This tube raises the right side of a hand truck's handle out of a hollow upright. From the upright's centreline at the floor, the handle's hinge axis lies 52 mm behind and 879 mm up when lowered. The upright is 753 mm tall with a 24 × 34 mm bore, deeper front to back, and plastic guides need about 3 mm all round. Travel is 540 mm in four equal steps; a lock tip 7.2 mm across its corners enters from the inner side at 718 mm. The hinge's oval spigot, 21 × 14 mm and 36 long with a 1.5 mm root fillet, starts 26 mm from the hinge axis and takes two 4 mm blind rivets, one from each side, 37 mm from that axis. A 2.8 mm lead, coiled to 11 mm across, runs inside, entering just below the spigot through a grommet for an 8 mm hole. A 4 mm pin holds a foot guide; it lies 8 mm above the tube's end and 6.5 mm forward of the centreline, clear of the coil. When lowered, the guide's 4 mm floor rests on a liner that stands 106 mm high in the upright. Worst bending, at full height, is 143 N m front to back. 1,000 a year.

The guides leave 18 × 28 mm for the tube. A plain 2 mm wall would reach about 172 MPa at 143 N m. I extrude the 6061-T6 oval with 3.5 mm at its front and rear, where bending acts, and 2 mm at the sides. That gives 1,136 mm³ and 126 MPa, and its 21 × 14 bore fits the spigot and clears the coil.

One 33° bend, centred at 798 mm, carries the top back to the hinge. Its radius is 112 mm, four times the tube's depth.

Five 8.5 mm catch holes, 135 mm apart, pierce the inner side at mid-depth, where bending stress is lowest. The lead's 8 mm hole is centred 6 mm below the spigot's end. Three countersinks side by side open the mouth for the root fillet. The rivet and foot-pin holes go straight across. The tube is anodised, since it slides.

The part in CadQuery (millimetres):

```python
"""Right slide tube."""

import math
import cadquery as cq


def polar(r, angle, about=(0, 0)):
    return about[0] + r * math.cos(math.radians(angle)), about[1] + r * math.sin(math.radians(angle))


LEAD_HOLE = 8
PLUG_H = 106
CROSSBAR_Z = 718
CATCH_HOLE = 8.5
TUBE_D, TUBE_W, TUBE_R, TUBE_WALL = 28, 18, 8.5, 2
SLIDE_BORE = 21  # the slide tubes are thicker at the ends of the oval, where they bend
BORE_ACROSS = TUBE_W - 2 * TUBE_WALL
SLIDER_FLOOR = 4
TUBE_LOW, KINK_Z, KINK, CRANK_L = PLUG_H + SLIDER_FLOOR, 798, 33, 96
CRANK_R = 4 * TUBE_D  # the slide tubes' extrusion bends no tighter
SLIDE, LOCK_STEPS = 540, 4
HINGE = polar(CRANK_L, 90 - KINK, (0, KINK_Z))
INNER_NECK = 26
INNER_RIVET_AT = 37
SPIGOT_L = 36
ROOT_R = 1.5
MOUTH_SINK = BORE_ACROSS + 2 * ROOT_R
LEAD_AT, LEAD_Y = INNER_NECK + SPIGOT_L + 6, 4  # the lead enters the slide tube's inner side below the spigot, where bending stresses it least
SLIDER_PIN = (-6.5, 8)


def tube_section(bore):
    hollow = cq.Sketch().rect(bore, BORE_ACROSS).vertices().fillet(TUBE_R - TUBE_WALL).reset()
    return cq.Sketch().rect(TUBE_D, TUBE_W).vertices().fillet(TUBE_R).reset().face(hollow, mode="s")


def side_holes(points, d, depth):
    """Drills along the truck's width, from the tube's inner side."""
    return cq.Workplane("YZ", origin=(-TUBE_W / 2, 0, 0)).pushPoints(points).circle(d / 2).extrude(depth)


CRANK_LEAD = CRANK_R * math.tan(math.radians(KINK / 2))
BEND_LOW = KINK_Z - CRANK_LEAD
BEND_END = polar(CRANK_LEAD, 90 - KINK, (0, KINK_Z))
MOUTH = polar(INNER_NECK, 270 - KINK, HINGE)
CRANK_SIDE = (0, *polar(1, -KINK))

section = tube_section(SLIDE_BORE)
lower = (
    cq.Workplane(cq.Plane((0, 0, TUBE_LOW), (0, 1, 0), (0, 0, 1)))
    .placeSketch(section)
    .extrude(BEND_LOW - TUBE_LOW)
)
bend = (
    cq.Workplane(cq.Plane((0, 0, BEND_LOW), (0, 1, 0), (0, 0, 1)))
    .placeSketch(section)
    .revolve(KINK, (CRANK_R, 0, 0), (CRANK_R, 1, 0))
)
crank = (
    cq.Workplane(cq.Plane((0, *BEND_END), CRANK_SIDE, (0, *polar(1, 90 - KINK))))
    .placeSketch(section)
    .extrude(CRANK_L - INNER_NECK - CRANK_LEAD)
)
tube = lower.union(bend.add(crank), glue=True)

# three countersinks side by side open a slide tube's mouth for the spigot's fillet
sink = cq.Solid.makeCone(MOUTH_SINK / 2, 0, MOUTH_SINK / 2)
mouth_sinks = (
    cq.Workplane(cq.Plane((0, *MOUTH), CRANK_SIDE, (0, *polar(1, 270 - KINK))))
    .pushPoints([(k * (SLIDE_BORE - BORE_ACROSS) / 2, 0) for k in (-1, 0, 1)])
    .eachpoint(lambda loc: sink.moved(loc), True)
)
tube = tube.cut(mouth_sinks)

catches = [(0, CROSSBAR_Z - k * SLIDE / LOCK_STEPS) for k in range(LOCK_STEPS + 1)]
rivet = polar(INNER_RIVET_AT, 270 - KINK, HINGE)
lead_port = polar(LEAD_Y, -KINK, polar(LEAD_AT, 270 - KINK, HINGE))

result = (
    tube.cut(side_holes(catches, CATCH_HOLE, 5))
    .cut(side_holes([rivet], 4.1, TUBE_W))
    .cut(side_holes([(SLIDER_PIN[0], TUBE_LOW + SLIDER_PIN[1])], 4, TUBE_W))
    .cut(side_holes([lead_port], LEAD_HOLE, 7))
)
```
